- Drives a saw's arbor from the motor shaft, at 3,500 rpm and a ratio of 5.1.
- Pinion: 10 spur teeth, module 1, 20°, shifted +0.45, 12.5 mm long; centres 30.5 mm apart.
- Arbor: 12.02 mm across, with a key 4 mm wide and 10 mm long that reaches 7.5 mm from the axis. The gear is pushed on against a 21 mm shoulder, and a circlip follows 12 mm behind it.
- Case: greased and sealed, 53.4 mm across at its narrowest.
- Torque: 6 Nm when a tooth of the blade snags. At a blade change the motor shaft is locked and the blade bolt puts 20 Nm through the gear, standing still.
- 20,000 a year.

The ratio and pinion give 51 teeth. The pinion's +0.45 shift is matched by -0.45 here, which keeps the centres at 30.5 mm and brings the tip circle to 52.1 mm, 0.65 mm clear of the case at its narrowest. The teeth are thinned by 0.06 mm for backlash.

Locked at 20 Nm, the tooth force is 20 / 0.0255 = 784 N. Over the 12 mm width, with a form factor of about 0.35, the root sees 187 MPa. That and the wear call for case-hardening steel, 16MnCr5: turned, broached, hobbed, hardened and ground.

The 12 mm bore presses onto the arbor by 0.02 mm. That gives about 160 MPa, which with friction of 0.12 holds some 50 Nm before the keyway's share is taken off, so the key is a second hold. The keyway clears the key's top by 0.3 mm. A 0.5 mm chamfer on the leading face starts the press.

The part in FreeCAD (millimetres):

```python
"""Gear."""

from math import acos, cos, pi, radians, sin, tan

import FreeCAD as App
import Part
from FreeCAD import Vector

MODULE = 1
GEAR_TEETH = 51
SHIFT = 0.45
BACKLASH = 0.06
GEAR_TIP = MODULE * (GEAR_TEETH + 2 - 2 * SHIFT)
GEAR_WIDTH = 12
GEAR_BORE = 12
KEY_W = 4


def polar(r, angle):
    return Vector(r * cos(angle), r * sin(angle), 0)


def line(start, end):
    return Part.LineSegment(start, end).toShape()


def spline(points):
    curve = Part.BSplineCurve()
    curve.interpolate(points)
    return curve.toShape()


def gear_outline(teeth, shift, outside):
    """Involute teeth of 20 degrees, the first on X."""
    pitch, pressure = MODULE * teeth / 2, radians(20)
    base, root, tip = pitch * cos(pressure), pitch + MODULE * (shift - 1.25), outside / 2

    def involute(r):
        a = acos(base / r)
        return tan(a) - a

    half = (pi / 2 + 2 * shift * tan(pressure) - BACKLASH / MODULE) / teeth + involute(pitch)
    radii = [base + (tip - base) * (k / 4) ** 1.5 for k in range(5)]
    flank = [(r, half - involute(r)) for r in radii]
    foot = half * 1.15
    step = 2 * pi / teeth

    edges = []
    for k in range(teeth):
        middle = k * step
        rising = [polar(r, middle - a) for r, a in flank]
        falling = [polar(r, middle + a) for r, a in flank[::-1]]
        edges += [
            line(polar(root, middle - foot), rising[0]),
            spline(rising),
            line(rising[-1], falling[0]),
            spline(falling),
            line(falling[-1], polar(root, middle + foot)),
            line(polar(root, middle + foot), polar(root, middle + step - foot)),
        ]
    return Part.Wire(edges)


keyway = Part.makeBox(
    GEAR_BORE / 2 + 1.8, KEY_W, GEAR_WIDTH, Vector(0, -KEY_W / 2, 0)
)

bore = Part.makeCylinder(GEAR_BORE / 2, GEAR_WIDTH)
csk_radius = (GEAR_BORE + 1) / 2
countersink = Part.makeCone(
    0, csk_radius, csk_radius, Vector(0, 0, GEAR_WIDTH - csk_radius)
)

gear = Part.Face(gear_outline(GEAR_TEETH, -SHIFT, GEAR_TIP)).extrude(Vector(0, 0, GEAR_WIDTH))
gear = gear.cut(bore).cut(countersink).cut(keyway)

result = gear
Part.show(result)
```
